The fixed beam of an enclosed screw slide; 1,200 a year. Datum: base z = 0, mid-plane y = 0, idle end x = 0; end pieces sit at x = 0 and 552.

- Bed, 120 wide: M6 cap screws at y ±54, x 68, 118, 218, 318, 418, 518.
- End pieces: M5 at (y, z) ±47.5, 6 and ±55.5, 33.5; 5 mm dowels at ±50, 20, within 0.06 of base and rail.
- Two hardened rails, 9.62 x 5.5, front edges bevelled 1.2: centre z 32, backs at y ±44.5.
- Slider: 75 wide from z 11 to 53, 66 from 56 to 63, 112 above that, over the lips.
- Steel cover strip, 90 wide, at z 62, held by magnets 6 x 1.5 at y ±39.3.
- Switch nuts, M3 square, 5.5 x 1.8, at z 57 outside.
- On the -y side at z 22: M8 suction at x 508, M3 earth at x 111.

Loads: up to 500 N m in pitch and yaw and 1,000 N m in roll from the slider, 2.4 kN pulling on an end piece. Dry dust.

Nearly everything runs the full length, so I extrude it in 6063-T6 and mill only the base, ends, screw seats and rail grooves. Base and grooves are cut in one clamping, which keeps the rails parallel to the bed.

The rails spread the walls, so I keep the shoulders at full width up to z = 41, above the grooves. That leaves about 15 mm behind each rail between screws. A roller turns the groove's lips 0.7 over the rail's bevels, so no screws interrupt it.

The floor is 9 thick. Its underside is relieved 0.5 over the middle 60, so the body stands on two strips near the bed screws. Those screws sit in 5.5 deep seats, open to the side.

Above, 5 mm lips leave a 69 opening for the slider's 66 neck and carry the magnets flush. T-slots with a 3.2 mouth take the switch nuts. The end threads are 16 deep, three diameters in soft aluminium.

The model, in CadQuery:

```python
"""Body."""

import math
import cadquery as cq

WIDTH = 120
SHOULDER = 41
TOP = 62  # the lips that the strip lies on
TOP_W = 95
BODY_L = 552
LEAD_IN = 0.5
MOUTH = 0.3
CLEAR = {3: 3.4, 4: 4.5, 5: 5.5, 6: 6.6}  # clearance holes
PITCH = {3: 0.5, 4: 0.7, 5: 0.8, 8: 1.25}
TAP_DRILL = {3: 2.5, 4: 3.3, 5: 4.2, 8: 6.8}
ROW_Y = 38.5
ROW_Z = 32
RACE_H = 9.6
RACE_T = 5.5
RACE_GAP = 1
STAKE, FURROW_OFF = 0.7, 1.3  # a roller then ploughs a furrow beside each flank, which turns a lip over the bar's bevel and draws the bar down
RACE_SEAT = RACE_GAP / 2 + RACE_T  # from the ball row to the back of a rail or race
SEAT_RELIEF_W, SEAT_RELIEF = 3.5, 0.4  # between the two lands
WALL_W = 96
BAND_Z, BAND_DEEP = (11, 28), 0.5
FLOOR, BORE_Y, LIP_Y, LIP_T = 9, ROW_Y + RACE_GAP, 34.5, 5  # the channel
RELIEF_W, RELIEF = 60, 0.5  # in the base
MAGNET_Y, MAGNET_W, MAGNET_T = 39.3, 6, 1.5
SENSOR_Z, SENSOR_MOUTH = 57, 3.2  # T-slot for the brackets of slotted optical switches, which the flag on the slider's side trips
SENSOR_Y, SENSOR_W, SENSOR_T = 45, 5.8, 2.1  # its room, for DIN 562 M3 square nuts
ENTRY_X, ENTRY_D = BODY_L - 3.5, 4.5  # where the switches' leads leave the slot
MOUNT_Y, MOUNT_FIRST, MOUNT_PITCH = 54, 68, 100  # for ISO 4762 M6
MOUNT_X = [MOUNT_FIRST] + [MOUNT_FIRST + MOUNT_PITCH * (k + 0.5) for k in range(5)]
MOUNT_SEAT, MOUNT_DEEP = 11, 5.5
PORT_X, PORT_Z, PORT_D = 508, 22, 8  # M8, for suction; plugged
PORT_THREAD = 14
EARTH_X, EARTH_DEEP = 111, 6
END_LOW, END_HIGH = (47.5, 6), (55.5, 33.5)  # M5 screws
END_THREAD = 16
DOWEL = (50, 20)
DOWEL_IN = 7
DOWEL_TIGHT = 4.98
SIDES = (-1, 1)
CORNERS = [(end, side) for end in SIDES for side in SIDES]


def both(*places):
    """Each (y, z) with its mirror image."""
    return [(side * y, z) for y, z in places for side in SIDES]


def mirrored(half):
    return half + [(-u, *rest) for u, *rest in reversed(half)]


def outline(corners):
    """A face through corners (u, v) or (u, v, radius)."""
    points = [c[:2] for c in corners]
    face = cq.Sketch().polygon(points + points[:1])
    for u, v, radius in (c for c in corners if len(c) == 3):
        face = face.reset().vertices(cq.selectors.NearestToPointSelector((u, v, 0))).fillet(radius)
    return face.reset()


def turned(points):
    """A solid of revolution about z, from its (r, z) profile."""
    return cq.Workplane("XZ").polyline(points).close().revolve(360, (0, 0), (0, 1))


def drill_depth(size, thread):
    return thread + 4 * PITCH[size]


def drilled(diameter, depth):
    """A blind hole down from z = 0, with the drill's point."""
    r = diameter / 2
    return turned([(0, 0), (0, -depth - r / math.tan(math.radians(70))), (r, -depth), (r, 0)])


def seat(diameter, depth, edge=LEAD_IN):
    """A flat-bottomed bore down from z = 0, with its lead-in."""
    r = diameter / 2
    return turned([(0, 0), (0, -depth), (r, -depth), (r, -edge), (r + edge, 0)])


def tapped(size, thread):
    """A blind thread down from z = 0, with its core hole and its chamfered mouth."""
    return drilled(TAP_DRILL[size], drill_depth(size, thread)).union(seat(size, thread, MOUTH))


def placed(tool, plane, places):
    """Copies of a tool at places on a plane."""
    shape = tool.val()
    return cq.Workplane(plane).pushPoints(places).eachpoint(lambda loc: shape.moved(loc), True)


def grooves(places, width, height):
    """Rectangular bars along the whole body, centred on each (y, z)."""
    return cq.Workplane("YZ").pushPoints(places).rect(width, height).extrude(BODY_L)


END_SCREWS = both(END_LOW, END_HIGH)


def extruded_body():
    """The extrusion, with its grooves before staking."""
    half = WIDTH / 2
    section = outline(mirrored([
        (RELIEF_W / 2, RELIEF), (RELIEF_W / 2 + RELIEF, 0), (half, 0, 0.5),
        (half, BAND_Z[0]), (half - BAND_DEEP, BAND_Z[0] + BAND_DEEP), (half - BAND_DEEP, BAND_Z[1] - BAND_DEEP), (half, BAND_Z[1]),
        (half, SHOULDER, 0.5), (WALL_W / 2, SHOULDER, 0.4), (WALL_W / 2, SENSOR_Z), (TOP_W / 2, SENSOR_Z), (TOP_W / 2, TOP, 1),
        (LIP_Y, TOP, 0.5), (LIP_Y, TOP - LIP_T, 1), (BORE_Y, TOP - LIP_T - 3, 2), (BORE_Y, FLOOR, 5)]))
    return (
        cq.Workplane("YZ").placeSketch(section).extrude(BODY_L)
        .cut(grooves(both((MAGNET_Y, TOP)), MAGNET_W + 0.2, 2 * MAGNET_T))
        .cut(grooves(both((SENSOR_Y, SENSOR_Z)), SENSOR_T, SENSOR_W).edges("|X").fillet(0.4))
        .cut(grooves(both((WALL_W / 2, SENSOR_Z)), WALL_W - 2 * SENSOR_Y, SENSOR_MOUTH))
        .cut(grooves(both((ROW_Y + RACE_SEAT / 2, ROW_Z)), RACE_SEAT, RACE_H))
        .cut(grooves(both((ROW_Y + RACE_SEAT, ROW_Z)), 2 * SEAT_RELIEF, SEAT_RELIEF_W))
    )


def machined_body():
    body = extruded_body()

    # seats for the mounting screws, open to the side
    body = body.cut(
        cq.Workplane("XY", origin=(0, 0, SHOULDER))
        .pushPoints([(x, side * WIDTH / 2) for x in MOUNT_X for side in SIDES])
        .slot2D(WIDTH - 2 * MOUNT_Y + MOUNT_SEAT, MOUNT_SEAT, 90)
        .extrude(-MOUNT_DEEP)
    )
    seats = cq.Plane(origin=(0, 0, SHOULDER - MOUNT_DEEP), xDir=(1, 0, 0), normal=(0, 0, 1))
    mounts = [(x, side * MOUNT_Y) for x in MOUNT_X for side in SIDES]
    body = body.cut(placed(seat(CLEAR[6], SHOULDER, MOUTH), seats, mounts))

    for x, way in ((0, -1), (BODY_L, 1)):
        end = cq.Plane(origin=(x, 0, 0), xDir=(0, way, 0), normal=(way, 0, 0))
        body = (
            body.cut(placed(tapped(5, END_THREAD), end, END_SCREWS))
            .cut(placed(drilled(DOWEL_TIGHT, DOWEL_IN + 1), end, both(DOWEL)))
            .cut(placed(seat(DOWEL_TIGHT, DOWEL_IN, MOUTH), end, both(DOWEL)))
        )

    band = cq.Plane(origin=(0, BAND_DEEP - WIDTH / 2, 0), xDir=(1, 0, 0), normal=(0, -1, 0))
    port = [(PORT_X, PORT_Z)]
    body = (
        body.cut(cq.Workplane(band).pushPoints(port).circle(TAP_DRILL[PORT_D] / 2).extrude(-WIDTH / 2))
        .cut(placed(seat(PORT_D, PORT_THREAD, MOUTH), band, port))
        .cut(placed(tapped(3, EARTH_DEEP), band, [(EARTH_X, PORT_Z)]))
    )

    for side in SIDES:
        body = body.cut(
            cq.Workplane("XZ", origin=(ENTRY_X, side * SENSOR_Y, SENSOR_Z))
            .circle(ENTRY_D / 2)
            .extrude(-side * (WALL_W / 2 - SENSOR_Y))
        )
    return body


def ridge(corners, side, up):
    """A bar along the whole body, through corners (across, deep) from a ball row's bore face."""
    points = [(side * (BORE_Y + deep), ROW_Z + up * across) for across, deep in corners]
    return cq.Workplane("YZ").polyline(points).close().extrude(BODY_L)


half, furrow = RACE_H / 2, RACE_H / 2 + FURROW_OFF
lips = [(half, 0), (half - STAKE, 0), (half, STAKE)]
furrows = [(furrow - STAKE / 2, 0), (furrow + STAKE / 2, 0), (furrow, STAKE)]

part = machined_body()
for side, up in CORNERS:
    part = part.union(ridge(lips, side, up)).cut(ridge(furrows, side, up))

result = part
```
